One leg frame stands on each side of a 25 kg spraying drone, leaning 15° inward. Heights run along the leg from the skid's axis, widths from its middle.

- Skid lugs bolt on at ±95, with M4 at 19 and 33. The leg may start at 12.
- Body brackets hold it at ±95, with M4 at 367 and 385. Its top edge bears on their shoulders at 396.
- A spray boom's pivot bolts to the outer face at 98, with M4 at ±13. Its detent is set by a screwdriver from behind, through the middle at 98, and needs 8 mm.
- The boom's hose needs a 10 mm hole at 76, 12 mm to one side of the middle on the left leg and to the other on the right.

The worst landing puts 276 N straight up on each lug. Two hundred a year; one part for both sides, please.

The lean turns landing load into bending. At the lower bracket screw the lever is 367 mm × sin 15° = 95 mm, so 276 N makes 26 N·m. In 8 mm plate, 20 mm wide less the 4.5 hole, that is about 155 MPa. The load also pushes a strut that sways at about 800 N, which raises the stress by half, to some 235 MPa. 6061 would have little left, so it is 7075-T6.

The shape is a flat H. The struts taper from 21 mm at the top to 12 at the foot, as the bending does. A 15 mm crossbar joins them at the boom's height and widens to a 50 mm high lobe behind the pivot.

It is milled from plate, with 8 and 10 mm radii in the inner corners for the cutter. The lobe has a hose hole on both sides of the middle, so the same leg serves left and right.

The part in CadQuery (millimetres):

```python
"""Leg. An H of two tapered struts and the boom's crossbar. Heights, along y, count from 25 below the skid's axis."""

import cadquery as cq

CLEAR = {3: 3.4, 4: 4.5, 5: 5.5}  # clearance holes
GRID = 95  # struts from the middle
SKID_UP = 25
LEG_T = 8
LEG_TOP = 421
LEG_FOOT = SKID_UP + 12
STRUT_TOP_W, STRUT_FOOT_W = 21, 12  # a strut sways at 800 N, and carries 61 standing
FOOT_BOLTS = (19, 33)
LEG_BOLTS = (LEG_TOP - 11, LEG_TOP - 29)
BOOM_AT, BAR_W, BAR_LOBE, HOSE_WAY, HOSE_HOLE = 123, 15, (25, 88, 138), (12, 101), 10  # crossbar, its lobe behind the boom's pivot, and the hose's hole
CLEVIS_BOLT = 13
DETENT_M = 8
SIDES = (1, -1)


LUG_BOLTS = [SKID_UP + up for up in FOOT_BOLTS]
LEG_HOLES = [(s * GRID, up) for s in SIDES for up in (*LEG_BOLTS, *LUG_BOLTS)] + [(s * CLEVIS_BOLT, BOOM_AT) for s in SIDES]

edge = lambda way, up: GRID + way * (STRUT_FOOT_W + (STRUT_TOP_W - STRUT_FOOT_W) * (up - LEG_FOOT) / (LEG_TOP - LEG_FOOT)) / 2
(lobe, low, high), under, over = BAR_LOBE, BOOM_AT - BAR_W / 2, BOOM_AT + BAR_W / 2
half = [(lobe, low, 6), (lobe + 2, under, 8), (edge(-1, under), under, 10), (edge(-1, LEG_FOOT), LEG_FOOT, 3), (edge(1, LEG_FOOT), LEG_FOOT, 3),
        (edge(1, LEG_TOP), LEG_TOP, 3), (edge(-1, LEG_TOP), LEG_TOP, 3), (edge(-1, over), over, 10), (lobe + 6, over, 8), (lobe - 2, high, 6)]
corners = half + [(-y, up, r) for y, up, r in half[::-1]]

leg = cq.Workplane("XY").polyline([c[:2] for c in corners]).close().extrude(LEG_T)
for u, v, radius in corners:
    leg = leg.edges(cq.selectors.NearestToPointSelector((u, v, LEG_T / 2))).fillet(radius)

leg = (
    leg.faces(">Z").workplane(origin=(0, 0, 0))
    .pushPoints(LEG_HOLES).hole(CLEAR[4])
    .pushPoints([(s * HOSE_WAY[0], HOSE_WAY[1]) for s in SIDES]).hole(HOSE_HOLE)
    .pushPoints([(0, BOOM_AT)]).hole(DETENT_M)  # a screwdriver sets the boom's detent through it
)

result = leg
```
